A mobile robot has two enclosed circuit boards, each in a small box on rubber mounts. This is the lower half of that box; 1,000 a year. Datum: centre of its underside, mm.

- Board: 128 (x) × 94 (y), on four press-in standoffs at (±38, ±42), with its underside 8 up. The standoffs need 4.2 holes.
- Plugs and cable lugs leave over both short edges of the board, within y = ±42 and between 10 and 24 up.
- Rubber mounts with M5 threads at (±52, ±61), screwed from above.
- The lid is a hat section 140 long: 101 wide inside, the underside of its top 41.5 up, with feet reaching y = ±69. The feet lie on this part over the mounts, and the lid leaves both ends open.
- Indoor dust, and vibration from floor joints.

The lid covers the top and the long sides, so this part owes the box a floor and two ends. One sheet of 1.5 mm 5052 does that with two bends, and 5052 bends without cracking at a radius equal to its thickness.

The end walls are 140 mm apart outside and 40 mm high, which leaves 4.5 mm between board and wall. They're 100 mm wide, so the lid slides over them with 0.5 mm at each side. Each has a window 88 × 22 mm, centred 20 mm up, through which all plugs and lugs pass.

The floor widens to 138 mm under the lid's feet, and the same four M5 screws clamp lid, base and mounts together. These wings stop 7 mm short of each end, clear of the bends, so no relief cuts are needed. All holes are cut with the blank. The metal is left bare.

CAD program (CadQuery, mm):

```python
"""Box base."""

import cadquery as cq

BOX_T = 1.5
MOUNT_PITCH = (104, 122)
BOX, BOX_W, BOX_WINDOW, BOX_WINDOW_Z = (140, 138, 40), 100, (88, 22), 20
BOARD_BOLTS = (76, 84)
CLEAR = {3: 3.4, 4: 4.5, 5: 5.5, 6: 6.6, 8: 9, 10: 11}


def drill(pitch, d):
    """Four holes through the floor, at the corners of a pitch rectangle."""
    return cq.Workplane("XY").rarray(*pitch, 2, 2).circle(d / 2).extrude(BOX_T)


def folded(length, width, height, t):
    """Sheet bent up at both ends; the inside radius is the thickness."""
    outside = (
        cq.Workplane("XY")
        .box(length, width, height, centered=(True, True, False))
        .edges("|Y and <Z")
        .fillet(2 * t)
    )
    inside = (
        cq.Workplane("XY", origin=(0, 0, t))
        .box(length - 2 * t, width, height, centered=(True, True, False))
        .edges("|Y and <Z")
        .fillet(t)
    )
    return outside.cut(inside)


length, width, height = BOX
floor = (
    cq.Workplane("XY")
    .box(length - 14, width, BOX_T, centered=(True, True, False))
    .edges("|Z")
    .fillet(5)
)
windows = (
    cq.Workplane("XY", origin=(0, 0, BOX_WINDOW_Z))
    .box(2 * length, *BOX_WINDOW)
    .edges("|X")
    .fillet(4)
)

result = (
    folded(length, BOX_W, height, BOX_T)
    .union(floor)
    .cut(windows)
    .cut(drill(MOUNT_PITCH, CLEAR[5]))
    .cut(drill(BOARD_BOLTS, 4.2))
)
```
